- Joins a left and a right landing leg of a 32 kg drone end to end, so that their bending moments balance inside the joint; 300 a year.
- Datum: the aircraft's middle plane.
- Legs: round tube 18 x 2 mm, entering from both sides and ending 3 mm from the middle plane.
- Brackets: one at each end, with a round seat 22.25 mm across and 4 mm deep. The seats' floors are 98.2 mm apart.
- Load: each leg can bring about 180 N m before it yields. The joint must outlast the leg.
- Legs are pulled out and replaced in the field.
- Damp, with some grit.

The leg is meant to be the weak link, so the sleeve must stay elastic at 180 N m. At 22 mm outside and 18.1 mm inside its section modulus is 566 mm³, against 363 mm³ for the leg. If it carried everything alone it would see 180,000 / 566 = 318 MPa. That is above what 6061-T6 can take, so it is 7075-T6.

It is 98 mm long, which leaves 0.2 mm of play between the bracket seats. Thick drawn tube is bored from both ends to 46 mm depth, leaving a 6 mm land with a 16 mm hole. The legs stop on this land, so a replacement leg finds its place without measuring. The 0.1 mm clearance lets a leg slide in by hand, and a tapered lead at each mouth starts it.

The part in FreeCAD (millimetres):

```python
"""Cross tube. Bored from both ends; the legs stop on the land between."""

import FreeCAD as App
import Part
from FreeCAD import Vector

LEAD = 0.5  # lead-in chamfer
LEG_D = 18
LEG_FROM = 3
CROSS_D, CROSS_BORE, CROSS_L, LEG_SEAT_D = 22, 16, 98, LEG_D + 0.1  # joins a left and a right leg


def half_section(outside, inside):
    """The face that a turned piece is revolved from; both profiles are (radius, z), with z rising."""
    points = [Vector(r, 0, z) for r, z in [*outside, *reversed(inside)]]
    return Part.Face(Part.makePolygon(points + points[:1]))


CROSS_IN = [(LEG_SEAT_D / 2 + LEAD, -CROSS_L / 2), (LEG_SEAT_D / 2, 2 * LEAD - CROSS_L / 2), (LEG_SEAT_D / 2, -LEG_FROM), (CROSS_BORE / 2, -LEG_FROM)]

section = half_section([(CROSS_D / 2, -CROSS_L / 2), (CROSS_D / 2, CROSS_L / 2)], [*CROSS_IN, *((r, -z) for r, z in reversed(CROSS_IN))])
sleeve = section.revolve(Vector(0, 0, 0), Vector(0, 0, 1), 360)

result = sleeve
Part.show(result)
```
